A router's gantry runs along the sides of a welded base. This bar is one end length of the strip that carries its rail and rack. Positions run from the middle of the base, negative to the left, and heights from the rail's centre line.

- It reaches from the end plate at −1,860 to the next bar at −760 mm.
- The side wall ends 82 mm below the line; a chip cover lies 68 mm above it.
- Rail: 23 mm wide, ends at −1,720, M6 screws every 80 mm from −1,680.
- Rack: its back is 64.5 mm above the line; M5 screws 56.5 mm up, every 160 mm from −1,680.
- Stop posts with M8 screws: (−1,747, −56) and (−1,782, +18). Switch target, M6: (−1,647, −76).
- Loads: 1.6 kN down on the rail, 810 N along the rack and 390 N up on it.
- The mill can't take the whole base in one pass. 200 a year.

Rail and rack must stay parallel, so both lie in one seat, whose two shoulders are milled together. The mill can't reach the whole length at once, so the base is moved along, and each new set-up is trued on the stretch of seat already milled. I saw the bar from bright S235 flat, 150 × 22 mm, weld it into the base, and only then mill the seat, so that welding can't pull it out of line.

The seat is 76 mm wide and 3 mm deep. Its lower shoulder, 11.5 mm below the centre line, carries the rail's 1.6 kN, so the screws don't take it in shear. The upper shoulder backs the rack against the 390 N that lifts it.

Under the seat 19 mm of steel remains for the threads. A long jig places twelve M6 holes for the rail, six M5 for the rack, two M8 for the posts and one M6 for the target. Three M5 threads in the top edge, 400 mm apart, hold the chip cover.

The part in build123d (millimetres):

```python
"""Rail bar far left."""

from build123d import *

PITCH = {3: 0.5, 4: 0.7, 5: 0.8, 6: 1, 8: 1.25, 10: 1.5, 12: 1.75, 20: 2.5}
HIGH = (Align.CENTER, Align.CENTER, Align.MAX)


def grid(xs, ys):
    return [(x, y) for x in xs for y in ys]


def both(v, about=0):
    return (about - v, about + v)


def row(count, pitch, about=0):
    return [about + (k - (count - 1) / 2) * pitch for k in range(count)]


BASE_L = 3720
SEAT_DEPTH = 3
BAND_Z = 540
BAR_H = 150
BAR_T = 22
BAR_TOP = BAND_Z + BAR_H
BAR_MIDDLE = 1520  # the strip on each side of the base is three butt-welded lengths, to suit the mill; this is the middle one's length
BAR_LENGTHS = {"left": (-BASE_L / 2, -BAR_MIDDLE / 2), "middle": both(BAR_MIDDLE / 2), "right": (BAR_MIDDLE / 2, BASE_L / 2)}  # as seen from outside
COVER_SCREW_X = row(10, 400)
RAIL_W = 23
X_RAIL_Z = 622
X_RAIL_HOLES = row(43, 80)
MODULE = 1.5
PINION_TEETH = 20
RACK_SIZE = 20
RACK_HOLE_AT = 10.5
PINION_R = MODULE * PINION_TEETH / 2
X_RACK_HOLES = row(22, 160)
PINION_Z = 653
RACK_BACK = PINION_R + RACK_SIZE - MODULE  # from the pinion's axis
X_SEAT = (-RAIL_W / 2, PINION_Z + RACK_BACK - X_RAIL_Z)  # its shoulders, from the rail's centre line
X_ENDS = (-1474, 1584)
POST, SLEEVE_D, POST_Z = (18, 25, 8), 25, 566  # a stop post: across, high, and its screw
BUFFER_H = 30
LUG_X = -118
BUFFER_ANGLE = (50, 30, 5)
LUG_REACH = BUFFER_ANGLE[2] / 2 + BUFFER_H + SLEEVE_D / 2
END_POSTS = grid(both(1782), [640])
TARGET_PAST = 3
X_SENSOR_X, X_SENSOR_Z = -60, 546


def sink(d, depth):
    """A flat-bottomed hole at each of the current locations."""
    Cylinder(d / 2, depth, align=HIGH, mode=Mode.SUBTRACT)


def tapped(d, depth):
    """A blind thread at each of the current locations, drilled three pitches deeper."""
    sink(d, depth)
    sink(round(d - PITCH[d] + 0.01, 1), depth + 3 * PITCH[d])


def face_at(origin, normal, x_dir=None):
    return Plane(origin, x_dir=x_dir or ((0, 1, 0) if normal[0] else (1, 0, 0)), z_dir=normal)


def holes_in(normal, points):
    """Locations on a face, given as points in the piece."""
    return Locations(*[face_at(p, normal) for p in points])


def block(xs, ys, zs, mode=Mode.ADD):
    with Locations(Pos(*(sum(v) / 2 for v in (xs, ys, zs)))):
        Box(*(abs(b - a) for a, b in (xs, ys, zs)), mode=mode)


def x_stops(hand):
    """Along a rail bar: the posts that the gantry's buffers meet, and the targets of its home switch."""
    ends = sorted(hand * x for x in X_ENDS)
    return ([(x + LUG_X + reach, POST_Z) for x, reach in zip(ends, both(LUG_REACH))],
            [(x + X_SENSOR_X + past, X_SENSOR_Z) for x, past in zip(ends, both(TARGET_PAST))])


length = "left"
side = "far"

(posts, targets), (x0, x1) = x_stops(1 if side == "near" else -1), BAR_LENGTHS[length]
with BuildPart() as bar:
    block((x0, x1), (BAND_Z - X_RAIL_Z, BAR_TOP - X_RAIL_Z), (SEAT_DEPTH - BAR_T, SEAT_DEPTH))
    block((x0, x1), X_SEAT, (0, SEAT_DEPTH), Mode.SUBTRACT)
    for d, points in ((6, [*grid(X_RAIL_HOLES, [X_RAIL_Z]), *targets]), (5, grid(X_RACK_HOLES, [PINION_Z + PINION_R + RACK_HOLE_AT])), (POST[2], posts + END_POSTS)):
        if places := [(x, z - X_RAIL_Z, SEAT_DEPTH) for x, z in points if x0 < x < x1]:
            with Locations(*places):
                sink(d, BAR_T)
    with holes_in((0, 1, 0), [(x, BAR_TOP - X_RAIL_Z, SEAT_DEPTH - BAR_T / 2) for x in COVER_SCREW_X if x0 < x < x1]):
        tapped(5, 10)

result = bar.part
```
